Behind the nose of a toy quadcopter a red 3 mm lamp shows which way the craft points, and this part must pass its light and shield it from knocks. Take the nose wall's outer face as datum and measure inward along the lamp's axis: the wall is 0.8 mm thick with an 8 mm round hole, split across its middle between two shells that close around the part. The lamp's tip lies at 1.5 mm, and its 3.8 mm flange runs from 5.7 to 6.7 mm. Fixed ribs start at 1.95 mm and leave a channel 5.8 mm wide between them. Side walls are 9.1 mm apart, and the roof is 4.4 mm above the axis. The craft flies nose first into walls and falls 2 m onto hard floors. One per craft, 100,000 a year.

The part has to be clear and take blows, so I mould it in polycarbonate; acrylic is as clear but cracks sooner.

A 7.8 mm disc fills the hole and ends in a face crowned by 0.3 mm. Behind the wall is a flange 1 mm thick, 8.6 mm wide and 7.9 mm high. It is wider than the hole, so the lens cannot fall out, and being nearly square it cannot turn between the side walls. The shells trap it without glue or screws. The flange's back lies at 1.9 mm, 0.05 mm from the ribs, so a knock on the nose goes into them and not into the lamp.

A tube 3.3 mm long and about 5.1 mm across runs back through the channel and slides over the lamp. Its bore is 3.2 mm at the mouth, with a cone to lead the lamp in. The lens stays 0.5 mm clear of the lamp's tip and flange, with 1.3 mm of plastic in front of the tip.

The part in CadQuery (millimetres):

```python
"""Lens. Axis along z, from the back of the flange outward; the lamp sits in the tube behind."""

import math
import cadquery as cq

LENGTH = 66
WALL = 0.8
DRAFT = 1
RIB_DRAFT = 0.75
LEAD_ANGLE = 40
UP, DOWN = 1, -1
LEAD_IN = 0.3
LENS_D, LENS_PLAY, LENS_CROWN = 8, 0.1, 0.3
LENS_FLANGE_W, LENS_FLANGE_T, LENS_FLANGE_R = 8.6, 1, 0.5
LENS_TUBE_D, LENS_TUBE_L = 5.1, 3.3
LENS_NECK = WALL + LENS_PLAY
LENS_BACK = LENGTH / 2 - LENS_NECK - LENS_FLANGE_T
LED_D = 3
LED_H = 5.2
LED_FLANGE_T = 1
LED_GAP = 0.5
LED_X = LENS_BACK - LENS_TUBE_L - LED_GAP - LED_FLANGE_T


def slope(angle):
    return math.tan(math.radians(angle))


def post(d, start, end, draft=DRAFT):
    """A round boss or core pin that narrows from start to end."""
    height = abs(end - start)
    way = UP if end > start else DOWN
    cone = cq.Solid.makeCone(
        d / 2, d / 2 - height * slope(draft), height, cq.Vector(0, 0, start), cq.Vector(0, 0, way)
    )
    return cq.Workplane(obj=cone)


flange = (
    cq.Workplane("XY")
    .rect(LENS_D - LENS_PLAY, LENS_FLANGE_W)
    .extrude(LENS_FLANGE_T)
    .edges("|Z")
    .fillet(LENS_FLANGE_R)
    .faces("<Z")
    .edges()
    .chamfer(LEAD_IN)
)

rim, front = LENS_D / 2 - LENS_PLAY, LENS_FLANGE_T + LENS_NECK
top = front + LENS_CROWN
radius = (rim**2 + LENS_CROWN**2) / (2 * LENS_CROWN)
half = math.asin(rim / radius) / 2
window = (
    cq.Workplane("XZ")
    .moveTo(0, top)
    .threePointArc((radius * math.sin(half), top - radius * (1 - math.cos(half))), (rim, front))
    .lineTo(rim, LENS_FLANGE_T)
    .lineTo(0, LENS_FLANGE_T)
    .close()
    .revolve(360, (0, 0), (0, 1))
)

lens = (
    flange.union(window)
    .union(post(LENS_TUBE_D + 2 * LENS_TUBE_L * slope(DRAFT), 0, -LENS_TUBE_L))
    .cut(post(LED_D + 2 * LENS_PLAY, -LENS_TUBE_L, LED_X + LED_H + LED_GAP - LENS_BACK, RIB_DRAFT))
    .cut(post(LED_D + 2 * (LENS_PLAY + LEAD_IN), -LENS_TUBE_L, 2 * LEAD_IN - LENS_TUBE_L, LEAD_ANGLE))
)

result = lens
```
